A loop of 4 mm wire rope bends the elbow of a manipulator arm, and this wheel passes the rope's pull into the elbow housing. The rope's middle must run at 36 mm radius, to match the wheel at the other end. The joint bends 130°, and the drive carries up to 83 N m.

The wheel sits on a 15 mm pin. Measured along the pin from the arm's middle plane, a row of pulleys and its 18 mm spacer end at 22 mm, the rope runs at 28.5 mm, and the housing's inner wall is at 33 mm. That wall is 5 mm thick and has four countersunk M5 holes at 22 mm radius, at 45° to the forearm's line. The housing leaves 41 mm of radius. A steel peg is swaged on the rope: 16 long, 7 wide, reaching from 10 mm inside the rope's middle to 4 mm outside, with a cross hole for a 3 mm dowel 6 mm inside. We need 160 a year.

The rope pulls with 83 / 0.036 = 2.3 kN, too much to leave to friction, so the peg lies in a milled pocket whose end takes the pull. Below the groove that end is 7 mm wide and 7 mm deep: 2,300 / 49 = 47 MPa on average. The rope pulls outside the middle of that area, so its outer edge bears more, but 7075-T6 yields only near 500 MPa, and the load is an easy one. The 3 mm dowel only keeps the peg in.

The pocket sits at the middle of the rope's wrap. The joint turns 65° each way from there, and the rope lies on the wheel for 90° each way, so the peg never reaches the straight run.

The wheel is turned, bore and groove in one holding, so the rope runs true to the pin. It is 10 mm thick, with a rim of 38 mm radius, and lies flat on the housing wall, which backs the pocket's 1 mm side. Four M5 threads hold it there. An 18 mm hub, 1 mm high, meets the pulleys' spacer.

The model, in CadQuery:

```python
"""Elbow wheel.

z = 0 is the face beside the hub, 23 mm from the arm's middle plane, and +z points to the housing's wall.
The forearm lies along -y, and the upper arm swings from +y past +x as the elbow bends.
"""

from math import cos, radians, sin
import cadquery as cq

ELBOW = (0, 130)
PLAY = 0.1  # the groove's radius is so much over the rope's
PRESS = 0.02  # the hole for a dowel or a pressed ring is so much under
PIVOT_BEARING = (15, 28, 7)  # F6902
SPACER_D = 18
ROPE_D = 4
WHEEL_R = 36
WHEEL_RIM = 38
ARM_ROPE_X = 28.5
PEG_L, PEG_W, PEG_Z, PEG_DOWEL, PEG_DOWEL_Z = 16, 7, (-10, 4), (3, 10), -6  # swaged on a rope and pinned in a pocket of its wheel
HOUSING_GAP = 33
ELBOW_WHEEL_X, ELBOW_WHEEL_HUB, ELBOW_SCREW_R = 23, 1, 22
CHAMFER = 0.3


def polar(r, angle, z=0):
    return cq.Vector(r * cos(radians(angle)), r * sin(radians(angle)), z)


ANCHOR = 90 - sum(ELBOW) / 2  # toward the upper arm when the elbow is half bent; the rope never leaves this wheel on the opposite side

ELBOW_WHEEL_T = HOUSING_GAP - ELBOW_WHEEL_X
PEG_ANGLE = ANCHOR + 180
ROPE_Z = ARM_ROPE_X - ELBOW_WHEEL_X


def make_elbow_wheel():
    bore, hub = PIVOT_BEARING[0] / 2, SPACER_D / 2
    r, floor = ROPE_D / 2 + PLAY, WHEEL_R - ROPE_D / 2

    # A half section (r, z), turned about z, with the rope's groove in its rim
    wheel = (
        cq.Workplane("XZ")
        .moveTo(bore + CHAMFER, -ELBOW_WHEEL_HUB)
        .lineTo(hub, -ELBOW_WHEEL_HUB)
        .lineTo(hub, 0)
        .lineTo(WHEEL_RIM, 0)
        .lineTo(WHEEL_RIM, ROPE_Z - r)
        .lineTo(floor + r, ROPE_Z - r)
        .threePointArc((floor, ROPE_Z), (floor + r, ROPE_Z + r))
        .lineTo(WHEEL_RIM, ROPE_Z + r)
        .lineTo(WHEEL_RIM, ELBOW_WHEEL_T)
        .lineTo(bore + CHAMFER, ELBOW_WHEEL_T)
        .lineTo(bore, ELBOW_WHEEL_T - CHAMFER)
        .lineTo(bore, -ELBOW_WHEEL_HUB + CHAMFER)
        .close()
        .revolve(360, (0, 0, 0), (0, 1, 0))
    )

    # The peg's pocket, open at the rim
    pocket_floor = cq.Plane(
        origin=polar(WHEEL_R + PEG_Z[0], PEG_ANGLE, ROPE_Z),
        xDir=polar(1, PEG_ANGLE + 90),
        normal=polar(1, PEG_ANGLE),
    )
    pocket = cq.Workplane(pocket_floor).slot2D(PEG_L, PEG_W).extrude(PEG_Z[1] - PEG_Z[0])

    # Threads are plain, at their major diameter.
    screws = (
        cq.Workplane("XY")
        .polarArray(ELBOW_SCREW_R, 45, 360, 4)
        .circle(5 / 2)
        .extrude(ELBOW_WHEEL_T)
    )
    dowel = (
        cq.Workplane("XY", origin=polar(WHEEL_R + PEG_DOWEL_Z, PEG_ANGLE).toTuple())
        .circle((PEG_DOWEL[0] - PRESS) / 2)
        .extrude(ELBOW_WHEEL_T)
    )
    return wheel.cut(pocket).cut(screws).cut(dowel)


result = make_elbow_wheel()
```
